The user's working surface on a navigation cart, for keyboard and mouse. x is forward from the cart's origin and z up from the floor, in mm.

- A metal plate with its top at z = 1011.5 carries the load (100 N) and is bonded underneath. It reaches from x = −468 to 145 and is up to 380 wide.
- A casting under the plate reaches back to x = −524, 280 wide.
- The mast, 120 × 160 with 30 mm corner radii, passes through at x = −438.
- Keyboard 360 × 135, centred on x = 40, with room for a mouse.
- Plate edges and the screw tabs below them, down to z = 1003, must be hidden from the side.
- Nobody may catch a hip or a sleeve on a corner.
- Wiped with disinfectant.
- 50 a year.

The plate carries the load, so this is only a skin: one seamless sheet that wipes clean. It is thermoformed ABS, painted; 4.3 mm sheet leaves about 3.5 mm, which puts the surface at z = 1015.

The rim turns down 42 mm, to z = 973, which hides the plate and the tabs. The sides have 3 degrees of draft to release from the tool, and the upper edge a 10 mm radius.

Seen from above, the shelf widens from the mast toward the user. Front corners of 150 mm radius leave nothing to catch on, and still give about 480 mm of width for the keyboard. The back edge lies at x = −535, just behind the casting. The mast's opening is routed after forming, 1 mm larger than the mast all round, so that a thin seal can close it.

The part in build123d (millimetres):

```python
"""Shelf."""

import math
from build123d import *

HALF = 240
SHELL_T = 3.5
MAST_X = -438
MAST = (120, 160, 4, 30)
SHELF_TOP = 1015
SHELF_H = 42
SHELF_X = (-535, 215)


def block(x0, x1, y0, y1, z0, z1):
    return Solid.make_box(x1 - x0, y1 - y0, z1 - z0, Plane((x0, y0, z0)))


def rounded(points, plane=Plane.XY):
    """A face through corners (u, v) or (u, v, radius)."""
    flat, stops = [Vector(p[0], p[1]) for p in points], []
    for k, p in enumerate(points):
        here = flat[k]
        if len(p) < 3 or not p[2]:
            stops.append([here])
            continue
        a, b = (flat[k - 1] - here).normalized(), (flat[(k + 1) % len(flat)] - here).normalized()
        angle = math.acos(a.dot(b)) / 2
        leg = p[2] / math.tan(angle)
        stops.append([here + a * leg, here + (a + b).normalized() * (p[2] / math.sin(angle) - p[2]), here + b * leg])
    edges = []
    for k, stop in enumerate(stops):
        edges += [Edge.make_three_point_arc(*stop)] if len(stop) > 1 else []
        if (stop[-1] - stops[(k + 1) % len(stops)][0]).length > 1e-6:
            edges.append(Edge.make_line(stop[-1], stops[(k + 1) % len(stops)][0]))
    return Face(Wire(edges)).moved(plane.location)


def shrunk(points, by):
    """Anticlockwise corners (u, v, radius), moved inward."""
    out = []
    for k, p in enumerate(points):
        here = Vector(p[0], p[1])
        a, b = (here - Vector(*points[k - 1][:2])).normalized(), (Vector(*points[(k + 1) % len(points)][:2]) - here).normalized()
        here += Vector(-a.Y - b.Y, a.X + b.X) * (by / (1 + a.dot(b)))
        out.append((here.X, here.Y, p[2] - math.copysign(1, a.cross(b).Z) * by if len(p) > 2 and p[2] else 0))
    return out


def oblong(u0, u1, v0, v1, radius=0):
    return [(u0, v0, radius), (u1, v0, radius), (u1, v1, radius), (u0, v1, radius)]


def slab(outline, low, high, radius, wall=0, draft=0):
    """An upturned tray's body: an outline drawn up with draft, its top edge rounded."""
    base = rounded(shrunk(outline, wall), Plane.XY.offset(low))
    body = Solid.extrude_taper(base, (0, 0, high - low - wall), draft) if draft else Solid.extrude(base, (0, 0, high - low - wall))
    return body.fillet(radius - wall, body.edges().group_by(Axis.Z)[-1])


def mast_outline(more=0):
    return shrunk(oblong(-MAST[0] / 2, MAST[0] / 2, -MAST[1] / 2, MAST[1] / 2, MAST[3]), -more)


def shelf_form(wall=0):
    back, front = SHELF_X
    return slab([(back, -165, 70), (front, -HALF - 25, 150), (front, HALF + 25, 150), (back, 165, 70)], SHELF_TOP - SHELF_H - 8, SHELF_TOP, 10, wall, 3)


def shelf_opening():
    return [(x + MAST_X, y, r) for x, y, r in mast_outline(1)]


with BuildPart() as part:
    add(shelf_form())
    add(shelf_form(SHELL_T), mode=Mode.SUBTRACT)
    add(block(-900, 400, -400, 400, SHELF_TOP - SHELF_H, SHELF_TOP + 1), mode=Mode.INTERSECT)
    extrude(rounded(shelf_opening()), SHELF_TOP + 1, mode=Mode.SUBTRACT)

result = part.part
```
